- Job: the yielding core of a vehicle's front bumper, in two pieces, left and right. It backs a contact strip and gives way while the vehicle stops.
- Datum: the vehicle's middle.
- Behind it: a rigid edge, 311 mm ahead at the centre, R894, with R84 corners.
- In front: the strip's rear face, 354 mm ahead at the centre, R937. It bends round corners of R127, then R50, into straight flanks 216 mm to each side, and ends 262 mm ahead.
- The strip is 11 mm high and closes at 25 N, within the first 4 mm of the stroke.
- A 3 mm cable from the strip runs back along the centre line.
- Above and below: a rubber cover, 17 mm apart inside. It must be free to bulge.
- Motion: after the strip closes, the vehicle needs another 23 mm to stop from its creep speed of 0.2 m/s. It also turns on the spot, at up to 20°/s, about a point 188 mm behind the middle.
- 400 pieces a year, indoors.

Between strip and rigid edge there are 43 mm at the centre. A stop uses up to 4 before the strip closes and 23 after it. That makes 27, or 63 %, so the material must crush far without going solid. Firm polyurethane foam of 100 kg/m³ does: it takes about 50 kPa at 40 % and 150 kPa at 70 %, which is 30 mm. It is also stiff enough at first for the strip to close against it.

The shape is flat, so it is laser cut from 15 mm sheet, with no mould. Fifteen backs the whole 11 mm strip and leaves 1 mm to the cover above and below.

Each piece starts 2.5 mm from the centre line, which leaves a 5 mm slit for the cable. The outline is the same both ways up, so one cut piece, turned over, serves the other side.

Toward the flank's end the foam thins to 11 mm. It gives less there, under 8 mm, which is too little when the vehicle turns on the spot. At 20°/s the flank's end, 450 mm ahead of the turning point, moves sideways at 0.16 m/s. It uses up to 4 mm before the strip closes and about 18 after it. That makes 22, 14 more than the foam gives. No foam cures that, since the whole room there is 11 mm. The need is missed, and the lead engineer has to choose between two ways out before the foam is made:

- Turns on the spot are limited to 3°/s, which brings the 18 down to just under 3, and the whole to just under 7 mm. The foam stays as it is, but a quarter turn takes 30 s instead of 4.5 s.
- The 20°/s stay, and the flank's end gets 32 mm of room, of which foam gives just over 22. That makes the bumper 21 mm wider on each side, and the foam is drawn anew.

I advise the slower turn, as it changes no piece.

The part in CadQuery (millimetres):

```python
"""Bumper foam. It backs the contact strip, and gives while the vehicle stops. The left one is turned over; the strip's lead passes between the two.

The origin is the vehicle's middle seen from above, and ahead is -x. z = 0 lies at half the foam's thickness.
"""

from math import asin, atan2, cos, hypot, sin
import cadquery as cq

LENGTH = 680
WIDTH = 450
SIDE = WIDTH / 2
END_X = 317
BOW_R, NOSE_R = 900, 90
ROLL_FLAT = 2  # a flat between the bow and each corner
BOW_X = BOW_R - END_X
NOSE_Y = SIDE - NOSE_R
BUMPER_OUT = LENGTH - 2 * END_X
BUMPER_TAPER = 6
SKIN = 3
STRIP_T = 6
STRIP_BEND = 50
STRIP_END_X = -262
FOAM_T = 15
FOAM_SLIT = 5
BASE_IN = 6


def bow_angle(nose_y):
    """Half the angle of the bow in radians, when the centres of its corners lie nose_y to each side."""
    return asin(nose_y / hypot(BOW_R - NOSE_R, ROLL_FLAT)) - atan2(ROLL_FLAT, BOW_R - NOSE_R)


def nose(out=0.0, narrower=0.0):
    """The +y half of the body's front, moved outward by out, and drawn in at the side by narrower."""
    a, side = bow_angle(NOSE_Y - narrower), SIDE + out - narrower
    r = BOW_R + out
    nose_x = BOW_X - (BOW_R - NOSE_R) * cos(a) + ROLL_FLAT * sin(a)
    bow_end = (BOW_X - r * cos(a), r * sin(a))
    corner_start = (bow_end[0] + ROLL_FLAT * sin(a), bow_end[1] + ROLL_FLAT * cos(a))
    return (
        cq.Workplane("XY")
        .moveTo(-END_X - out, 0)
        .threePointArc((BOW_X - r * cos(a / 2), r * sin(a / 2)), bow_end)
        .lineTo(*corner_start)
        .tangentArcPoint((nose_x, side), relative=False)
        .lineTo(0, side)
        .lineTo(0, 0)
        .close()
        .extrude(FOAM_T / 2, both=True)
    )


inset = SKIN + STRIP_T

# The foam's reach: from the slit to the side, and ahead of the strip's end
reach = cq.Workplane("XY", origin=(STRIP_END_X - LENGTH, FOAM_SLIT / 2, 0)).box(
    LENGTH, SIDE - inset - FOAM_SLIT / 2, FOAM_T, centered=(False, False, True)
)

# The front corner is rounded to the contact strip's bend
foam = (
    nose(BUMPER_OUT - inset, BUMPER_TAPER)
    .intersect(reach)
    .edges("|Z")
    .edges(">Y")
    .edges("<X")
    .fillet(STRIP_BEND + SKIN + STRIP_T - inset)
    .cut(nose(-BASE_IN))
)

result = foam
```
